- Closes one end of a small air-breathing fuel cell stack and spreads the clamping force. Two per stack, 100 a year.
- The cells are 33 mm across. Between them and the plate lies a 0.5 mm steel collector, 35 mm across, live at up to 4.5 V.
- A steel tie bolt pulls both ends together with 900 N. Its 14 mm hexagon bears on the plate's outer face, and it touches both ends of the stack.
- Round the bolt runs a manifold, 9.9 mm over its corners. It must be centred by the plate and carries hydrogen at 0.35 bar.
- The gas is sealed outside by an O-ring, 10 mm inside with a 1 mm cord, under the hexagon. Inside, a rubber ring 15 x 10 x 1 mm seals against the collector.
- The rubber should be squeezed by a fifth to a quarter.
- Damp air, room temperature.

The bolt joins both ends, so metal plates would short the stack. Laminate insulates, is stiff, and turns cleanly. The blanks are cut from 5 mm sheet, so that the layers lie flat: in a disc off a rod they would stand on edge, and the bending would pull them apart.

The hexagon presses near the middle while the cells push back over their whole face. Across a diameter that gives 450 N × 3.3 mm, about 1,500 N mm. At 4.6 mm thick, less the recesses, the section modulus is 74 mm³ at the inner face, which is in tension, so the stress is 20 MPa, a modest load for laminate.

The 10 mm bore centres the manifold with 0.1 mm of play. On the outer face a recess 12.5 mm across and 0.75 mm deep squeezes the O-ring by a quarter. The rim of the hexagon still has 47 mm² to stand on, or 19 MPa. On the inner face a recess 17 mm across and 0.8 mm deep squeezes the flat ring by a fifth and gives it room to spread. Both recesses stop the squeeze when the faces meet, so the fitter can't crush the seals. The bore is countersunk on the inner side, and the outer edge has a 0.5 mm chamfer.

The model, in CadQuery:

```python
"""End plate. Its outer face lies on Z = 0; the bore takes the manifold, and the recesses the O-ring and the gasket."""

import cadquery as cq

LEAD_IN = 0.3
STACK_D = 35
CELL_BORE = 10
END_T = 4.6
GASKET_SEAT_D = 17
GASKET_GAP = 0.8
O_SEAT_D = 12.5
O_SEAT_H = 0.75


plate = (
    cq.Workplane("XY")
    .circle(STACK_D / 2)
    .extrude(END_T)
    .faces("<Z")
    .edges()
    .chamfer(0.5)
    .faces(">Z")
    .workplane()
    .cboreHole(CELL_BORE, GASKET_SEAT_D, GASKET_GAP)
    .faces("<Z")
    .workplane()
    .hole(O_SEAT_D, O_SEAT_H)
)

# Lead-in at the upper end of the bore
plate = (
    plate.edges("%CIRCLE")
    .edges(cq.selectors.RadiusNthSelector(0))
    .edges(">Z")
    .chamfer(LEAD_IN)
)

result = plate
```
